Fifty times a year, a driven axle of 19.98 mm is fitted into two sealed bearings 6004, each 12 mm wide, whose outer faces must end up 372 mm apart. Something has to keep the inner rings at that distance while M8 bolts in the axle's ends clamp the whole stack with about 12.5 kN. It turns with the axle inside a fixed tube of 40 mm bore, and may touch only the inner rings, which are 27 mm across. The seals keep out weather, but damp can reach the space between them.

The distance left between the rings is 372 - 24 = 348 mm, and a plain tube of that length does the job. At 25 mm outside it stays 1 mm inside the edge of the inner ring, so it cannot rub on a seal. At 21 mm inside it slides over the axle with 0.5 mm all round.

That leaves a 2 mm wall and 144 mm² of steel. The clamp load makes 12,500 / 144 = 87 MPa, which S235 takes easily.

What matters is the ends. They are faced on the lathe, square to the tube, because a slanted end would tilt the inner rings. The outer edges are broken by 0.3 mm. Blackening alone hardly holds off damp, so the spacer is oiled after it, inside and out. Between two sealed bearings nothing washes the oil away, and that is enough protection.

The model, in FreeCAD:

```python
"""Axle spacer."""

import FreeCAD as App
import Part
from FreeCAD import Vector

B6004 = (20, 42, 12)
SPACER_D, SPACER_WALL = 25, 2
AXLE_TUBE_L = 372


def barrel(d, low, high, edge=0.5):
    """Outside contour of a plain round, both edges broken."""
    return [(d / 2 - edge, low), (d / 2, low + edge), (d / 2, high - edge), (d / 2 - edge, high)]


def half_section(outside, inside):
    """The face that is revolved about z; both contours run upward."""
    points = [Vector(r, 0, z) for r, z in outside + inside[::-1]]
    return Part.Face(Part.makePolygon(points + points[:1]))


def turned(outside, inside):
    return half_section(outside, inside).revolve(Vector(0, 0, 0), Vector(0, 0, 1), 360)


AXLE_SPACER_L = AXLE_TUBE_L - 2 * B6004[2]


def spacer(length):
    return barrel(SPACER_D, 0, length, 0.3), [(SPACER_D / 2 - SPACER_WALL, 0), (SPACER_D / 2 - SPACER_WALL, length)]


result = turned(*spacer(AXLE_SPACER_L))
Part.show(result)
```
